Acid condensate runs down a coated post, 18.97 mm across, and more comes out of a drain slot in its wall. It has to be thrown clear before it reaches the gap where the post passes through a fixed hood. With the hood's top as zero, a collar 24 mm across stands 4 mm high round the post, the drain's sill is at 15 mm, and a small screw hole in the post at 9 mm should be covered. The post swings 170° each way while the hood stands still, so the two must not touch. Tube racks leave 20 mm either side of the post's axis. Yearly need: 300.

I use a ring that grips the post and hangs a skirt over the fixed collar. PTFE stands the acid and stretches enough for a simple press fit. The bore is 18.8 mm, 0.17 mm under the post, and holds over more than 7 mm of height.

The ring sits 1.5 mm above the hood and is 12 mm high, so its top ends 1.5 mm below the drain's sill and its wall covers the screw hole. A cone leads the liquid from 22 mm diameter out to 32 mm.

The skirt's 27 mm bore leaves 1.5 mm round the collar, and its roof stands 1.5 mm above it. With 2.5 mm of overlap, drops fall outside the collar and nothing rubs. Skirt, rim and bore are turned in one chucking, then the cone from the other end.

The model, in CadQuery:

```python
"""Slinger. Its skirt hangs over the hood's collar, and leads what runs down the post or out of its drain onto the hood.

z = 0 is the ring's underside, 1.5 mm above the hood's top.
"""

import cadquery as cq

LEAD_IN = 0.4
POST_D = 19
HOOD_COLLAR = (POST_D + 0.6, 24, 4)
HOOD_GAP = 1.5
SLINGER_D = 32
SLINGER_H = 12
POST_SIZE = POST_D - 0.1
SLINGER_BORE = POST_SIZE - 0.1
SLINGER_OUT = [(SLINGER_D / 2, 0), (SLINGER_D / 2, 6), (POST_D / 2 + 1.5, SLINGER_H)]
SLINGER_IN = [(HOOD_COLLAR[1] / 2 + HOOD_GAP, 0), (HOOD_COLLAR[1] / 2 + HOOD_GAP, HOOD_COLLAR[2]), (SLINGER_BORE / 2 + LEAD_IN, HOOD_COLLAR[2]), (SLINGER_BORE / 2, HOOD_COLLAR[2] + LEAD_IN)]

section = [*SLINGER_OUT, (SLINGER_BORE / 2, SLINGER_H), *SLINGER_IN[::-1]]

result = cq.Workplane("XZ").polyline(section).close().revolve(360, (0, 0), (0, 1))
```
